A diaphragm pump runs in a box strapped to a person's arm. Its vibration should not reach the wearer, and it must not work loose.

- Pump motor: a plain cylinder 24.4 mm across and 31 mm long; the whole pump weighs 62 g
- It lies in two cradles of 27.4 mm bore, each 8 mm long, with centres 14 mm apart
- A cable tie 2.5 mm wide goes round motor and cradle at each of these places
- Nothing hard may touch the motor between them
- Fitted by hand on the bench before the pump goes into the box
- 20 a year

Motor and cradle leave a gap of (27.4 − 24.4) / 2 = 1.5 mm. Foam tape 2 mm thick fills it with a quarter of its thickness squeezed out, enough to grip the motor while the foam stays springy.

The two cradles reach over 22 mm of the motor's length. I make the tape 24 mm wide, so it stands out by 1 mm at each end and no cradle edge meets steel. It also lies under both ties, which would otherwise carry the buzz round into the box.

One strip about 81 mm long goes almost right round. It stops 10° short of closing, a gap of about 2 mm, so that a strip cut slightly long does not overlap and make a hard ridge. The tape's own adhesive holds it to the motor during assembly. A straight cut is all it needs.

The part in build123d (millimetres):

```python
"""Pump cushion. Foam tape round the motor: the pump touches nothing else but its tube, so it doesn't buzz into the arm."""

from itertools import pairwise
from math import copysign, cos, radians, sin
from build123d import *

MOTOR_D = 24.4
PAD_T = 2
CUSHION_L = 24
CUSHION_GAP = 10


def polar(r, angle):
    return Vector(r * cos(radians(angle)), r * sin(radians(angle)))


def cushion_way():
    return [(Vector(), (MOTOR_D + PAD_T) / 2 + 0.02, CUSHION_GAP / 2, 360 - CUSHION_GAP)]


arcs = cushion_way()
thick = PAD_T
wide = CUSHION_L

with BuildPart() as part:
    with BuildSketch():
        with BuildLine():
            sides = [[[centre + polar(r + way * copysign(thick / 2, sweep), start + sweep * f) for f in (0, 0.5, 1)] for centre, r, start, sweep in arcs] for way in (1, -1)]
            for side in sides:
                for points in side:
                    ThreePointArc(*points)
                for before, after in pairwise(side):
                    Line(before[-1], after[0])
            Line(sides[0][0][0], sides[1][0][0])
            Line(sides[0][-1][-1], sides[1][-1][-1])
        make_face()
    extrude(amount=wide / 2, both=True)

result = part.part
```
